Design the cover over two cameras on the front of a robot's column. Heights are from the floor; depth is forward from the column's face.

- The column's face is flat for 60 mm either side of the middle. The robot's head begins at 1,057 high. It leans out over the whole cover, and is fitted after it.
- Two glued windows, 40 x 23 mm, each need a flat seat. Upper: upright, 38 forward, centred at 1,029. Lower: facing 45 degrees down, centred 24 forward at 991.
- Behind each window a lens block of 26 x 9 mm must reach through the wall.
- Inside, a bracket offers two M3 nuts, 11 mm either side of the middle and 13 forward. Its top is 1,053.5 high at the column and falls forward by 1 degree.
- The bracket is 78 mm wide.
- People brush past it: no sharp outer corners. Rain, -10 to 65 °C, flame-retardant.
- 1,000 a year.

A rounded shell with two flats on it is a moulder's shape, and 1,000 a year carries a small mould. I use flame-retardant ABS with a 2.5 mm wall.

The shell is 120 mm wide, the full flat of the column, so its rim seats without a gap. It is rounded at the sides and below, and the two window flats blend into the round at a 15 mm radius. Left square, the roof's outer edge would be a sharp corner where people brush past, which the brief forbids, so it is rounded to 2 mm.

The mould opens straight away from the column. Both window openings are therefore cut in that direction, even the one in the sloping flat, and no slide is needed. The upper one, 30 x 12 mm, clears its lens block and leaves its window a border of about 5 mm for adhesive above and below. On the sloping flat the same cut would be 17.6 mm tall and sit high, and the lower window would keep only 1.4 mm for adhesive at its upper edge, too little against the rain that runs down onto it. The lower opening is therefore 10 mm high, which leaves 2.8 mm there and still clears the lens block by about 1 mm.

The roof falls forward by 1 degree, which follows the bracket and serves as draft. Its two countersunk M3 holes run across the mould's opening, so they are drilled in a jig afterwards. From the roof the screws are out of a passer-by's view, since the head hides them. It leaves only about 3 mm above them, so they are driven before the head goes on, and the cover comes off only after the head.

CAD program (CadQuery, mm):

```python
"""Camera pod. x runs across from the column's middle, and z is the height above the floor. Forward is -y, and the column's face lies at y = -251."""

import math
import cadquery as cq

CLEAR = {3: 3.4, 4: 4.5, 5: 5.5, 6: 6.6, 8: 9}  # ISO 273, medium
SUNK_HEAD = {3: 6.72, 4: 8.96, 5: 11.2}  # ISO 10642
DRAFT, BOSS_DRAFT = 1, 0.5
WALL = 2.5
COLUMN_D = 36
COLUMN_Y = -233
COLUMN_FACE = COLUMN_Y - COLUMN_D / 2
POD_R, POD_X, POD_Y, POD_Z, POD_TOP, POD_FLAT, POD_CHIN, POD_SLANT, POD_BLEND = 40, 20, -250, 1016, 1056, 39, 35.5, 45, 15
PANE_Z = 1029
POD_OPENINGS = ((30, 12), (30, 10))  # upper and lower; the lower is cut aslant, and comes out taller on its seat
POD_EDGE = 2
POD_SCREW = (11, 13)


def tan(degrees):
    return math.tan(math.radians(degrees))


def beyond(plane):
    """A block on the outer side of a plane, for trimming."""
    return cq.Workplane(plane).rect(300, 300).extrude(100)


def pod_face(lower, depth=0):
    """The seat of the upper or lower window, z outward."""
    if not lower:
        return cq.Plane((0, POD_Y - POD_FLAT + depth, PANE_Z), (1, 0, 0), (0, -1, 0))
    slant = math.radians(POD_SLANT)
    normal = cq.Vector(0, -math.cos(slant), -math.sin(slant))
    return cq.Plane(cq.Vector(0, POD_Y, POD_Z) + normal * (POD_CHIN - depth), (1, 0, 0), normal)


def pod_roof(depth=0):
    normal = cq.Vector(0, -tan(DRAFT), 1).normalized()
    return cq.Plane(cq.Vector(0, COLUMN_FACE, POD_TOP) - normal * depth, (1, 0, 0), normal)


POD_SEATS = [(s * POD_SCREW[0], -POD_SCREW[1]) for s in (-1, 1)]


def pod_body(inset):
    """Grown from a smaller core, so that the windows' flats blend into the round."""
    r = POD_R - POD_BLEND
    plan = cq.Sketch().slot(2 * POD_X, 2 * r).push([(0, r)]).rect(4 * POD_R, 2 * r, mode="s")
    origin = (0, POD_Y, POD_Z)
    core = (
        cq.Workplane("XY", origin=origin)
        .placeSketch(plan)
        .extrude(POD_TOP - POD_Z + 5)
        .union(cq.Workplane("XY", origin=origin).placeSketch(plan).revolve(90, (0, 0, 0), (1, 0, 0)))
    )
    for lower in (0, 1):
        core = core.cut(beyond(pod_face(lower, POD_BLEND)))
    hollow = core.solids().val().shell(None, POD_BLEND - inset, kind="arc")
    skin = max(hollow.Shells(), key=lambda shell: shell.Area())
    return cq.Workplane(obj=cq.Solid.makeSolid(skin)).cut(beyond(pod_roof(inset)))


def pod_moulding():
    pod = (
        pod_body(0)
        .cut(pod_body(WALL))
        .cut(beyond(cq.Plane((0, COLUMN_FACE, POD_Z), (1, 0, 0), (0, 1, 0))))
        .faces(">Z")
        .edges()
        .filter(lambda edge: edge.Center().y < COLUMN_FACE - 1)  # all but the edge on the column
        .fillet(POD_EDGE)
    )
    for k, size in enumerate(POD_OPENINGS):
        opening = (
            cq.Workplane("XZ", origin=(0, COLUMN_FACE + 1, pod_face(k, k * WALL / 2).origin.z))
            .placeSketch(cq.Sketch().rect(*size).vertices().fillet(3))
            .extrude(POD_R + 1, taper=-BOSS_DRAFT)
        )
        pod = pod.cut(opening)
    return pod


result = (
    pod_moulding()
    .copyWorkplane(cq.Workplane(pod_roof()))
    .pushPoints(POD_SEATS)
    .cskHole(CLEAR[3], SUNK_HEAD[3], 90, depth=WALL + 1)
)
```
